Behind the glass display of a pocket-sized gadget lies a flat plastic floor. When someone pushes the screen, the display must rest on something gentle.

Requirements, in mm from the middle of the floor, seen from the front:
- gap between display and floor: 0.3;
- display back: 43.7 x 34.4, centred at x -1;
- floor: starts at x -20.2 on the left;
- a flex cable runs behind the display from the left, through a window in the floor 11 high that ends at x -2. Keep that window free;
- push on the screen: 10 N, spread as widely as possible;
- it has to stay put while the display is swung in;
- 10,000 a year.

Glass does not like hard points, so the pad is soft foam, with adhesive to hold it on the floor during assembly. It is 0.3 mm thick, the same as the gap. The display is supported at once when pushed, but nothing bends it at rest.

The outline is 38 x 30 mm with 6 mm corners. It stays inside the display's edges and right of the floor's open end. The flex window is cut out of its left side, which leaves a C of about 920 mm². Under 10 N the mean pressure is 10 / 920 = 0.011 MPa.

Flat foam with one outline is a plain die-cut piece, delivered on a liner and stuck down in one move.

The part in CadQuery (millimetres):

```python
"""Display pad."""

import cadquery as cq

WIDTH = 50
DISPLAY_PAD, DISPLAY_PAD_T = (38, 30, 6), 0.3
FLEX_WINDOW_W = 11
FLEX_WINDOW_END = -2


def flex_window():
    """The opening for the folded flex, seen from the front."""
    return (
        cq.Workplane("XY")
        .center(FLEX_WINDOW_END - WIDTH / 4, 0)
        .rect(WIDTH / 2, FLEX_WINDOW_W)
        .extrude(DISPLAY_PAD_T)
        .edges("|Z")
        .fillet(1)
    )


length, height, radius = DISPLAY_PAD
pad = (
    cq.Workplane("XY")
    .rect(length, height)
    .extrude(DISPLAY_PAD_T)
    .edges("|Z")
    .fillet(radius)
    .cut(flex_window())
)

result = pad
```
